A one-time energy absorber behind the swing stop of a large robot.

- In an overrun a hardened steel finger meets its free end squarely. The finger swings on a pivot 84 mm to the side of the piece's axis, so its face tilts by about 19° while it drives 30 mm along that axis. It should give way at about 200 kN and keep doing so over 30 mm.
- It stands on a flat iron lug with one M8 thread on its axis. The finger's flat face arrives 56 mm from the lug.
- Clear room round the axis: 68 mm diameter, which the deformed piece may fill.
- In normal running the finger doesn't touch it.
- After an overrun a fitter replaces it on site with hand tools.
- Dusty hall, 5 to 40 °C.
- Two per robot, 800 a year, plus spares.

A tube that folds up gives a fairly even force over a long stroke, where a solid block would give a short, hard blow. The force sets the section: 200 kN at S235's 235 MPa needs about 850 mm². An outside of 50 mm and a bore of 38 give 829 mm², or 195 kN. That is a middle value: S235 bar over 40 mm thick is only sure of 215 MPa, or 178 kN, and a bar that yields at 300 MPa gives 249 kN. The 6 mm wall is thick for its diameter, so it should bulge into folds and not buckle sideways; the 68 mm room leaves 9 mm all round for them. A crush test has to confirm the force over the whole stroke, with the bar that is bought and a face that swings on an 84 mm arm, because the tilting face also pushes the sleeve sideways.

The length is the full 56 mm. After 30 mm of folding 26 remain on the axis and 24 over the edge of the screw head inside, whose top is 13 mm from the lug, so the finger still doesn't reach it. On the side away from the finger's pivot only 17 remain. There 51 mm of wall has to fold into 12, and may go solid and raise the force before the stroke ends. A 5 mm floor with a 9 mm hole takes one M8 screw, put in through the open end. I turn it from normalised mild steel bar, because it must fold without cracking.

The model, in build123d:

```python
"""Crush sleeve."""

import math
from functools import cache
from typing import NamedTuple
from build123d import *

LEAD_IN = 0.5  # chamfer on bores, spigots and shaft ends
PITCHES = {3: 0.5, 4: 0.7, 5: 0.8, 6: 1, 8: 1.25, 10: 1.5, 12: 1.75, 16: 2, 20: 2.5}
CLEARANCE_HOLES = {3: 3.4, 4: 4.5, 5: 5.5, 6: 6.6, 8: 9, 10: 11, 12: 13.5, 16: 17.5, 20: 22}
COUNTERBORES = {4: 8, 5: 10, 6: 11, 8: 15, 10: 18, 12: 20, 16: 26, 20: 33}
FACE_GROOVE = 4
DOWN = (0, 0, -1)
RIGHT = (0, 1, 0)
REAR = (1, 0, 0)
HANGING = (Align.CENTER, Align.CENTER, Align.MAX)
CENTRE = [(0, 0)]


def on(way, x=0, y=0, z=0):
    """The plane of a face that looks that way. Its own x is the piece's x, or y on front and rear faces."""
    return Plane((x, y, z), x_dir=RIGHT if way[0] else REAR, z_dir=way)


class Holes(NamedTuple):
    """Like holes in one face. steps: (diameter, depth from the face), the widest first."""

    name: str
    plane: Plane
    steps: list
    spots: list = CENTRE
    kind: str = "seat"  # a bored seat with a lead-in, or drilled, tapped, reamed, countersunk, milled, groove, face groove, rim
    pitch: float = 0
    pointed: bool = False  # the drill's cone is drawn
    width: float = FACE_GROOVE  # of a face groove


def tapped(name, plane, size, depth, spots=CENTRE, through=False, pitch=None):
    pitch = pitch or PITCHES[size]
    steps = [(size, depth)] if through else [(size, depth), (round(size - pitch + 0.01, 1), depth + math.ceil(2 * pitch))]
    return Holes(name, plane, steps, spots, "tapped", pitch)


class Screws(NamedTuple):
    """A pattern of screws, and the holes that it needs. grip: from the joint face to under the heads."""

    name: str
    size: int
    length: int
    grip: float
    spots: list
    standard: str = "ISO4762"

    def threads(self, plane, through=0):
        depth = through or math.ceil(self.length - self.grip + 2 * PITCHES[self.size])
        return tapped(f"{self.name} threads", plane, self.size, depth, self.spots, bool(through))

    def holes(self, plane, sunk=0):
        """Through the clamped piece; plane is its joint face, looking toward the heads."""
        steps = [(COUNTERBORES[self.size], sunk)] if sunk else []
        steps.append((CLEARANCE_HOLES[self.size], self.grip + sunk))
        kind = "countersunk" if self.standard == "ISO10642" else "drilled"
        return Holes(f"{self.name} holes", plane.offset(self.grip + sunk), steps, self.spots, kind)

    def fitted(self, *joint_faces):
        screw = make_screw(self.standard, self.size, self.length)
        return [face * Pos(u, v, self.grip) * screw for face in joint_faces for u, v in self.spots]


COUNTERSINK = 13.6  # ISO 10642 M6


def cut(*features):
    """Cuts holes and seats into the piece that is being built."""
    for holes in features:
        mouth = holes.steps[0][0] / 2
        if holes.kind == "face groove":
            extrude(holes.plane * (disc(2 * mouth) - disc(2 * (mouth - holes.width))), -holes.steps[0][1], mode=Mode.SUBTRACT)
            continue
        if holes.kind == "rim":
            add(spun([(mouth + LEAD_IN, -2 * LEAD_IN), (mouth + LEAD_IN, LEAD_IN), (mouth - 2 * LEAD_IN, LEAD_IN)], holes.plane), mode=Mode.SUBTRACT)
            continue
        flare = {"seat": LEAD_IN, "countersunk": COUNTERSINK / 2 - mouth}.get(holes.kind)
        with Locations(*[holes.plane.location * Pos(spot) for spot in holes.spots]):
            for diameter, depth in holes.steps:
                Cylinder(diameter / 2, depth, align=HANGING, mode=Mode.SUBTRACT)
            if flare:
                Cone(mouth, mouth + flare, flare, align=HANGING, mode=Mode.SUBTRACT)
            if holes.pointed:
                with Locations((0, 0, -depth)):
                    Cone(0, diameter / 2, 0.3 * diameter, align=HANGING, mode=Mode.SUBTRACT)


def outline(*corners):
    """A face through corners (u, v) or (u, v, radius), anticlockwise."""
    points, turns = [Vector(c[0], c[1]) for c in corners], []
    for k, (corner, here) in enumerate(zip(corners, points)):
        back, ahead = (points[k - 1] - here).normalized(), (points[(k + 1) % len(points)] - here).normalized()
        radius, half = sum(corner[2:]), math.acos(back.dot(ahead)) / 2
        leg, crown = radius / math.tan(half), radius / math.sin(half) - radius
        turns.append([here + back * leg, here + (back + ahead).normalized() * crown, here + ahead * leg] if radius else [here])
    with BuildLine() as line:
        for last, turn in zip(turns[-1:] + turns, turns):
            if (turn[0] - last[-1]).length > 1e-6:
                Line(last[-1], turn[0])
            if len(turn) == 3:
                ThreePointArc(*turn)
    return Face(line.wire())


def disc(diameter, u=0, v=0):
    return Face(Wire.make_circle(diameter / 2, Plane((u, v, 0))))


def spun(corners, plane=Plane.XY):
    """An outline in (radius, height) revolved about the plane's normal."""
    with BuildPart() as body:
        revolve(Plane.XZ * outline(*corners), Axis.Z)
    return plane * body.part


class Turned(NamedTuple):
    """A stepped round piece along z. Steps are (diameter, z at which it ends), from start upward."""

    outside: list
    inside: list = []
    start: float = 0
    edge: float = LEAD_IN
    ramps: dict = {}  # z at which an outside step ends: the length of a cone down to the next, which leads a seal's lip on

    def contour(self, steps, side):
        """(radius, z) along the outside (side 1) or the bore (side -1), with every proud edge chamfered."""
        points, low = [], self.start
        for k, (diameter, high) in enumerate(steps):
            r, c = diameter / 2, self.edge if side > 0 else min(self.edge, LEAD_IN)
            proud = [r and c and (not 0 <= n < len(steps) or side * (diameter - steps[n][0]) > 2 * c) for n in (k - 1, k + 1)]
            points += [(r - side * c, low), (r, low + c)] if proud[0] else [(r, low)]
            if side > 0 and high in self.ramps:
                points += [(r, high - self.ramps[high])]
            else:
                points += [(r, high - c), (r - side * c, high)] if proud[1] else [(r, high)]
            low = high
        return points

    def solid(self):
        return spun(self.contour(self.outside, 1) + self.contour(self.inside or [(0, self.outside[-1][1])], -1)[::-1])


def key_seats(*seats):
    for seat in seats:
        extrude(seat.face, -seat.depth, mode=Mode.SUBTRACT)


SLEEVE_SCREW = Screws("Crush sleeve screw", 8, 20, 5, CENTRE)
SLEEVE = 50
SLEEVE_BORE = 38
SLEEVE_LENGTH = 56
CRUSH_SLEEVE = Turned([(SLEEVE, SLEEVE_LENGTH)], [(0, SLEEVE_SCREW.grip), (SLEEVE_BORE, SLEEVE_LENGTH)])
CRUSH_SLEEVE_HOLES = [SLEEVE_SCREW.holes(on(DOWN, z=SLEEVE_SCREW.grip))]
HEADS = {4: (7, 3), 5: (8.5, 4), 6: (10, 5), 8: (13, 6), 10: (16, 8), 12: (18, 10), 16: (24, 14), 20: (30, 17)}  # diameter, key


@cache
def make_screw(standard, size, length):
    (head, key), height = HEADS[size], size
    crown = [(size / 2, 0), (head / 2, 0), (head / 2, 0.9 * size), (head / 2 - 0.1 * size, size)]
    if standard == "ISO7380":
        crown, height, key = [(3, 0), (5.25, 0), (5.25, 0.6), (4.2, 2.1), (2.6, 3.3)], 3.3, 4
    if standard == "ISO10642":
        crown, height, key = [(3, -3.72), (6.72, 0)], 0, 4
    if standard == "ISO4026":
        crown, height, key = [(size / 2, 0)], 0, size / 2
    with BuildPart() as screw:
        add(spun([(0, -length), (size / 2 - 0.6, -length), (size / 2, 0.6 - length), *crown, (0, height)]))
        with BuildSketch(Plane.XY.offset(height)):
            RegularPolygon(key / 2, 6, major_radius=False)
        extrude(amount=-0.6 * key, mode=Mode.SUBTRACT)
    return screw.part


shape = CRUSH_SLEEVE
holes = CRUSH_SLEEVE_HOLES
keys = ()

with BuildPart() as piece:
    add(shape.solid())
    cut(*holes)
    key_seats(*keys)

result = piece.part
```
